In a board clamp, a sprung jaw follows a crossbar. This part ties the two together, guides the spring between them and limits how far the jaw can run ahead. Measure from the jaw's face toward the crossbar. The jaw, of aluminium, has an M4 thread 10 mm deep. The spring fills the first 14 mm; it is 9 mm outside and 7.4 inside. The crossbar lies from 14 to 32 mm, with a 6.5 mm hole on the same axis. From this position the jaw may move 1.5 mm away from the crossbar, and then must be stopped. It may also move 2 mm nearer. Beyond the crossbar, a space 30 mm wide is free. The spring pulls with 10 N at most, and a careless hand with perhaps 50 N. There are two in each clamp, 600 a year.

One turned shoulder screw does all three jobs. The shank is 6 mm, which leaves 0.5 mm of play in the crossbar's hole and 0.7 mm all round inside the spring. It is 33.5 mm long: 14 for the spring, 18 for the crossbar and 1.5 for the jaw's free movement. A head 12 mm across and 5 high then meets the crossbar. It can't pull through the 6.5 mm hole.

The M4 end is 8 mm long, undercut to 3 mm diameter so that the shoulder seats flat on the jaw. The undercut is the weakest section: hand and spring together, 60 N over 7.1 mm², give 8.5 MPa. Tightening loads it far more: 1 N m draws the neck with about 1250 N, or 177 MPa, and with the twist it reaches some 250 MPa. Drawn free-cutting steel yields at about 400 MPa, so it is strong enough; it is chosen for quick turning, and blackened against rust. Two flats 10 mm apart let a spanner tighten the pin from beyond the crossbar, to 1 N m and no more: a hard pull would twist the neck off.

The model, in OpenSCAD:

```openscad
// Jaw pin. Guides a jaw spring; its head stops the jaw.
//
// The origin is on the jaw's face and +z points into the jaw, so the crossbar lies toward -z.

$fn = 96;

SIDES = [-1, 1];
BAR_W = 18;
JAW_Y = 405;
CROSSBAR_Y = 373;
JAW_PIN_D = 6;
JAW_PIN_HEAD = [12, 5, 10];
BUSH = [15, 24];
BUSH_SEAT = 12;
JAW_GAP = JAW_Y - CROSSBAR_Y - BAR_W;
JAW_RANGE = [BUSH[1] - BUSH_SEAT - JAW_GAP, 1.5];  // the jaw's travel: 2 toward the crossbar, until the jaw's ball bushes meet it, and 1.5 away, until this pin's head does
eps = 0.01;

JAW_PIN_L = JAW_Y - CROSSBAR_Y + JAW_RANGE[1];
JAW_PIN = [
    [0, 8], [1.5, 8], [2, 7.5], [2, 1.5], [1.5, 1.5], [1.5, 0],
    [JAW_PIN_D / 2 - 0.3, 0], [JAW_PIN_D / 2, -0.3], [JAW_PIN_D / 2, -JAW_PIN_L],
    [JAW_PIN_HEAD[0] / 2, -JAW_PIN_L],
    [JAW_PIN_HEAD[0] / 2, -JAW_PIN_L - JAW_PIN_HEAD[1]],
    [0, -JAW_PIN_L - JAW_PIN_HEAD[1]]
];

module jaw_pin() {
    d = JAW_PIN_HEAD[0];
    height = JAW_PIN_HEAD[1];
    across = JAW_PIN_HEAD[2];
    end = -JAW_PIN_L - height;

    difference() {
        rotate_extrude() polygon(JAW_PIN);

        // flats on the head
        for (s = SIDES)
            translate([s * (across + d) / 2, 0, end + height / 2])
                cube([d, d + 2 * eps, height + 2 * eps], center = true);
    }
}

jaw_pin();
```
